The round neck of a steering column sits with two flats between the cheeks of a welded fork. The fork comes out slightly different each time, with a nominal gap of 0.5 mm on each side. Something must fill it, or the screws will pull the cheeks inward.

Measure from the neck's lower end (z) and its axis (y, upward). Each flat is 72 long and reaches 21 to either side of the axis; the cheek covers it up to y 14. Two M6 screws cross the gap at (26, -2) and (45, -2), and two 8 mm spring pins at (10, -10) and (61, -2). The pins carry the driver's pull and must bear on neck and cheek only. The filler sees nothing but clamping. It goes in before screws and pins. Two per tractor, 100 a year.

Since the gap varies, the filler is a flat shim that the fitter picks by thickness; 0.5 mm is the nominal one. It is laser cut from S235 sheet, tumbled to take off burrs that would hold the faces apart, and oiled.

At 67 × 25 it surrounds all four holes and stays inside the flat and under the cheek, so nothing sticks out. The corners are rounded to 3.

The screw holes are 6.6, the usual clearance for M6. The pin holes are 9, leaving 0.5 all round the 8 mm pins. That is enough only while the shim lies straight: with 0.3 of play round each screw, and the screws 19 apart, it can turn until its pin holes are 0.8 off. So before tightening the screws, the fitter looks through the cheek's pin holes and shifts the shim until none of it shows. The pins then pass clear of it, and their load goes straight from cheek to neck.

The model, in CadQuery:

```python
"""Neck shim. x runs along the neck from its lower end, y upward from its axis; the thickness is along z."""

import cadquery as cq

SHIM = 0.5  # nominal; the fitter picks the thickness that fills the gap
NECK_SCREWS = [(26, -2), (45, -2)]
NECK_PINS, NECK_PIN = [(10, -10), (61, -2)], (8, 1.5, 16)  # diameter, wall, length; the holes go through, for a punch
CLEAR = {3: 3.4, 4: 4.5, 5: 5.5, 6: 6.6, 8: 9, 10: 11, 12: 13.5}

(near, low), (far, high) = NECK_PINS
x0, x1, y0, y1 = near - 8, far + 8, low - 8, high + 9

result = (
    cq.Workplane("XY")
    .moveTo((x0 + x1) / 2, (y0 + y1) / 2)
    .rect(x1 - x0, y1 - y0)
    .extrude(SHIM)
    .edges("|Z")
    .fillet(3)
    .pushPoints(NECK_SCREWS)
    .circle(CLEAR[6] / 2)
    .cutBlind(SHIM)
    .pushPoints(NECK_PINS)
    .circle((NECK_PIN[0] + 1) / 2)
    .cutBlind(SHIM)
)
```
